- Holds a pan-head M2.5 x 6 screw (5 mm head) by vacuum under a screwdriver's bit, and guides the bit.
- Datum: the underside of a 6 mm thick foot with a 10.1 mm hole, Z = 0, Z up. Held from above by an M10 x 1 nut, 5 mm thick.
- Bit 3 mm thick, turning at 1,000 rpm. Its tip parks at Z = −26, needs about 4 mm to the screw's head, and then drives down through the nozzle.
- Takes a bronze bush, 3 x 6 x 6 mm, for the bit.
- Vacuum of 0.6 bar comes by an M3 fitting from the side, below the foot.
- A sideways knock of 150 N on the tip must not bend it.
- Screws rub in the mouth on every cycle; a thousand nozzles a year.

All but the side port is round, so the nozzle is turned from 303, a stainless steel that cuts freely and does not rust where screws rub it.

The mouth is a pocket 5.2 mm across and 2 mm deep, 0.1 mm larger than the head all round. Its floor is at Z = −30, 4 mm ahead of the parked bit. The throat above is 4.4 mm: narrower than the head, which seals on its edge, and wide enough for air to pass the bit. The vacuum pulls with 15 mm² x 0.06 = 0.9 N, hundreds of times the screw's weight.

Air enters at the mouth and leaves by the M3 port at Z = −8.5, out of a 5.5 mm bore. The bush sits in the top 6 mm, inside the thread.

Outside, the body steps down to 6.8 mm at the tip to reach close to walls. A knock bends the thread's root most: 150 x 38 / 56 = 102 MPa, with the lever taken up to the nut.

CAD program (build123d, mm):

```python
"""Nozzle."""

from dataclasses import dataclass
from build123d import *

LEAD = 0.4  # lead-in chamfers
PITCH = {2: 0.4, 2.5: 0.45, 3: 0.5, 4: 0.7, 5: 0.8, 6: 1}
NOZZLE_PORT = -8.5
NOZZLE_PORT_SEAT = 5


def outline(corners, plane=Plane.XZ):
    """A sketch through corners (u, v), (u, v, chamfer) or (u, v, 0, fillet radius)."""
    with BuildSketch(plane) as sketch:
        with BuildLine():
            Polyline([c[:2] for c in corners], close=True)
        make_face()
        for corner in corners:
            if len(corner) > 2:
                vertex = sketch.vertices().sort_by_distance((*corner[:2], 0))[0]
                fillet(vertex, corner[3]) if len(corner) > 3 else chamfer(vertex, corner[2])
    return sketch.sketch


def radial(r, z, angles):
    """Places on a cylinder that look outward."""
    return [Rot(Z=a) * Pos(r, 0, z) * Rot(Y=90) for a in angles]


@dataclass
class Holes:
    """Like holes; each place looks out of the work. Kinds: drill, flat (a counterbore), tap, ream."""
    kind: str
    d: float
    depth: float
    places: list
    through: bool = True
    sink: float = 0
    fine: float = 0

    @property
    def pitch(self):
        return self.fine or PITCH[self.d]

    @property
    def drill_d(self):
        return round(self.d - self.pitch, 2) if self.kind == "tap" else round(self.d - 0.2, 1) if self.kind == "ream" else self.d

    @property
    def drill_depth(self):
        return self.depth + (3 * self.pitch if self.kind == "tap" else 1 if self.kind == "ream" else 0)

    def cutter(self):
        r, core = self.d / 2, self.drill_d / 2
        mouth = [(0, 1), (self.sink / 2, 1), (self.sink / 2, 0), (r, r - self.sink / 2)] if self.sink else [(0, 0), (r, 0)]
        if self.through or self.kind == "flat":
            floor = [(0, -self.depth)]
        else:
            floor = [(core, -self.depth), (core, -self.drill_depth), (0, -self.drill_depth - 0.6 * core)]
        wire = Wire.make_polygon([(u, 0, v) for u, v in (*mouth, (r, -self.depth), *floor)])
        return Solid.revolve(Face(wire), 360, Axis.Z)


def drill(sets):
    """Cuts these holes in the part that is being built."""
    for holes in sets.values():
        cutter = holes.cutter()
        add([cutter.moved(place) for place in holes.places], mode=Mode.SUBTRACT)


NOZZLE_TOP = 12
NOZZLE_TIP = -32
NOZZLE_BORE = 5.5
NOZZLE_THROAT = 4.4
NOZZLE_STEP = -20
GUIDE_BUSH = 6
GUIDE_LENGTH = 6
HEAD_POCKET, HEAD_POCKET_DEPTH = 5.2, 2  # for the 5 mm head of an ISO 7045 M2.5 screw


def nozzle_section():
    """The bit runs in a bush inside the M10 x 1 thread. The screw's head is sucked into the pocket and seals on the throat's edge."""
    bush, bore, throat, pocket, floor = GUIDE_BUSH / 2, NOZZLE_BORE / 2, NOZZLE_THROAT / 2, HEAD_POCKET / 2, NOZZLE_TIP + HEAD_POCKET_DEPTH
    return outline([(bush, NOZZLE_TOP, 0.3), (5, NOZZLE_TOP, 0.7), (5, 0), (7.5, 0), (7.5, -3, LEAD), (6, -3), (6, -14, LEAD), (4.2, -14), (4.2, -22, LEAD), (3.4, -22),
                    (3.4, NOZZLE_TIP, 0.2), (pocket, NOZZLE_TIP, LEAD), (pocket, floor), (throat, floor), (throat, NOZZLE_STEP - 0.6 * (bore - throat)), (bore, NOZZLE_STEP),
                    (bore, NOZZLE_TOP - GUIDE_LENGTH), (bush, NOZZLE_TOP - GUIDE_LENGTH)])


def nozzle_holes():
    return {"port seat": Holes("flat", 8, 1, radial(NOZZLE_PORT_SEAT + 1, NOZZLE_PORT, [0])),
            "vacuum port": Holes("tap", 3, 3.5, radial(NOZZLE_PORT_SEAT, NOZZLE_PORT, [0]))}


with BuildPart() as part:
    revolve(nozzle_section())
    drill(nozzle_holes())

result = part.part
```
